This plate is the underside of a low indoor warehouse robot, and its frame is welded on top; 300 are needed a year. Measure from the lift axis, x aft, z up from the plate's underside. Covers of 1.5 mm sheet surround it on a 720 × 525 mm outline with cut corners; those round the ends are held by twelve M5 countersunk screws from below. Wheels of 156 mm diameter, 38 mm wide, turn at x 0, y ±235, z 49.5; at the plate's level their gearboxes reach in to y ±189, with screw heads to y ±183, and the arms carrying them run from x −60 to 58. These arms rock about x −125, z 41.5, by 3.5° nose down and 3.3° nose up, and carry the front castors too. Castors sweep 109 mm circles at (−232, ±200) and (285, ±108). Rubber stops with M6 × 6 studs at (79, ±206) press down with up to 340 N, and a camera with a 26 mm lens looks down the axis. Its post is held by two M5 screws at (32, 0) and (46, 0), a converter by two M5 at (178, ±62), and a speaker, which sounds through the plate at x 238, by two M6 from below at (224, ±37). The battery lies over x −320 to −183. Lugs 32 × 5 mm for the side covers' screws are welded into the plate's edge at x ±127.

I cut the plate from 6 mm mild steel by laser, since it must weld to the frame. Six millimetres gives the stops' M6 studs full thread and leaves 3 mm under the M5 countersinks, whose heads then lie flush.

The outline stays 2 mm inside the covers, so their sheet passes with 0.5 mm to spare. Each wheel well runs from x −103 to 92 and is open at the side, which lets the wheel come out sideways. Its inner edge at y 179 clears the gearbox by 10 mm and its screw heads by 4 mm. The rubber stop would hang in this opening, so a tongue reaches forward under it to x 69. It stops at y 216, level with the wheel's inner face, and 11 mm short of the arm.

The castor holes are 116 mm, 3.5 mm clear all round while the arms are level. With an arm at its nose-down stop, the front castor has moved 2.5 mm aft and keeps 1 mm. The camera has a 34 mm hole. Outline and windows get a 0.4 mm chamfer on both faces, because hands reach under here.

The part in CadQuery (millimetres):

```python
"""Floor plate."""

import math
import cadquery as cq

HALF_L, HALF_W = 360, 262.5
CORNER_R, CORNER_ANGLE, END_FLAT = 60, 30, 108
COS, SIN = math.cos(math.radians(CORNER_ANGLE)), math.sin(math.radians(CORNER_ANGLE))
FACET = (HALF_W - CORNER_R - END_FLAT) / COS  # flat length of a cut corner
BLENDS = [(HALF_L - CORNER_R, END_FLAT), (HALF_L - CORNER_R - FACET * SIN, HALF_W - CORNER_R)]
FACET_START = (BLENDS[0][0] + CORNER_R * COS, BLENDS[0][1] + CORNER_R * SIN)
SIDES = (-1, 1)  # left, right; also front, rear
CORNERS = [(-1, -1), (-1, 1), (1, -1), (1, 1)]  # front left, front right, rear left, rear right
SHEET = 1.5
EDGE_BREAK = 0.4
TAB_HOLE = 13.5
TAB_PITCH = 24
TAB_U = {-1: 30, 1: 84}  # along the cut corner, clear of the castors
SIDE_SCREW_X = 127
LUG_L = 32
FLOOR_T = 6
PLATE_T = 5
WELL_X = (-103, 92)
WELL_Y = 179
CASTORS = [(-232, -200), (-232, 200), (285, -108), (285, 108)]
CASTOR_ROOM = 116
BUFFER_X = 79
BUFFER_Y = 206
BUFFER_D = 20
BUFFER_STUD = 6
BATTERY_X = (-320, -183)
CONVERTER_BOLTS = 124
CONVERTER_X = 178
SPEAKER_X = 236
SPEAKER_BOLTS = (224, 37)
CODE_POST_BOLTS = (32, 46)
CLEAR = {3: 3.4, 4: 4.5, 5: 5.5, 6: 6.6, 8: 9, 12: 13.5}  # clearance holes
SUNK_HEAD = {3: 6.72, 4: 8.96, 5: 11.2, 12: 26.88}
DOWN = (0, 0, -1)
ASTERN = (1, 0, 0)
UNDERSIDE = cq.Plane(origin=(0, 0, 0), xDir=ASTERN, normal=DOWN)


def square(dx, dy, centre=(0, 0)):
    return [(centre[0] + a * dx / 2, centre[1] + b * dy / 2) for a, b in CORNERS]


def mirrored(half):
    """A whole outline from its half on the +x side."""
    return [*half, *[(-x, y) for x, y in reversed(half)]]


def on_facet(u, deep, end=1, side=1):
    """The point u along a cut corner and so deep behind its skin."""
    return (end * (FACET_START[0] - u * SIN - deep * COS), side * (FACET_START[1] + u * COS - deep * SIN))


def plan(grow=0):
    """The body's outline, grown or inset."""
    (x0, y0), (x1, y1) = BLENDS
    return (
        cq.Workplane("XY")
        .polyline(mirrored([(x1, -y1), (x0, -y0), (x0, y0), (x1, y1)]))
        .close()
        .offset2D(CORNER_R + grow, "arc")
    )


def rounded(points, dx, dy, radius):
    """Blocks as thick as the floor, with rounded corners."""
    return cq.Workplane("XY").pushPoints(points).rect(dx, dy).extrude(FLOOR_T).edges("|Z").fillet(radius)


TAB_HOLES = {end: [*[on_facet(TAB_U[end] + k * TAB_PITCH / 2, TAB_HOLE, end, s) for s in SIDES for k in SIDES],
                   *[(end * (HALF_L - TAB_HOLE), k * TAB_PITCH / 2) for k in SIDES]] for end in SIDES}
SKIRT_HOLES = TAB_HOLES[-1] + TAB_HOLES[1]
CONVERTER_HOLES = [(CONVERTER_X, k * CONVERTER_BOLTS / 2) for k in SIDES]
SPEAKER_HOLES = [(SPEAKER_BOLTS[0], s * SPEAKER_BOLTS[1]) for s in SIDES]
CODE_POST_HOLES = [(x, 0) for x in CODE_POST_BOLTS]
BUFFERS = [(BUFFER_X, s * BUFFER_Y) for s in SIDES]


def floor_blank():
    # wheel and rocker
    wells = rounded(
        [(sum(WELL_X) / 2, s * (WELL_Y + 300) / 2) for s in SIDES], WELL_X[1] - WELL_X[0], 300 - WELL_Y, 8
    )
    # the buffer stands here
    buffer_pads = rounded(
        [(BUFFER_X + BUFFER_D, s * (BUFFER_Y - BUFFER_D)) for s in SIDES], 3 * BUFFER_D, 3 * BUFFER_D, BUFFER_D / 2
    )
    x0, x1 = BATTERY_X[0] + 25, BATTERY_X[1] - 20
    battery_window = rounded([((x0 + x1) / 2, 0)], x1 - x0, 170, 15)
    castor_x, castor_y = CASTORS[1]
    return (
        plan(-2)
        .extrude(FLOOR_T)
        .cut(wells)
        .union(buffer_pads)
        .pushPoints([(castor_x, s * (castor_y + 300) / 2) for s in SIDES])
        .rect(90, 300 - castor_y)
        .cutBlind(FLOOR_T)
        # the skirt lugs stand here
        .pushPoints(square(2 * SIDE_SCREW_X, 2 * (HALF_W - SHEET)))
        .rect(LUG_L + 0.6, 2 * PLATE_T)
        .cutBlind(FLOOR_T)
        .pushPoints(CASTORS)
        .circle(CASTOR_ROOM / 2)
        .cutBlind(FLOOR_T)
        # the floor camera looks through
        .pushPoints([(0, 0)])
        .circle(17)
        .cutBlind(FLOOR_T)
        .cut(battery_window)
        # sound slots
        .pushPoints([(SPEAKER_X + 2, y) for y in (-18, -6, 6, 18)])
        .slot2D(28, 6)
        .cutBlind(FLOOR_T)
    )


result = (
    floor_blank()
    .faces("|Z")
    .edges()
    .chamfer(EDGE_BREAK)
    .pushPoints(CODE_POST_HOLES + CONVERTER_HOLES)
    .circle(5 / 2)
    .cutBlind(FLOOR_T)
    .pushPoints(BUFFERS)
    .circle(BUFFER_STUD / 2)
    .cutBlind(FLOOR_T)
    .pushPoints(SPEAKER_HOLES)
    .circle(CLEAR[6] / 2)
    .cutBlind(FLOOR_T)
    # holes for ISO 10642 heads
    .copyWorkplane(cq.Workplane(UNDERSIDE))
    .pushPoints([(x, -y) for x, y in SKIRT_HOLES])
    .cskHole(CLEAR[5], SUNK_HEAD[5], 90)
)
```
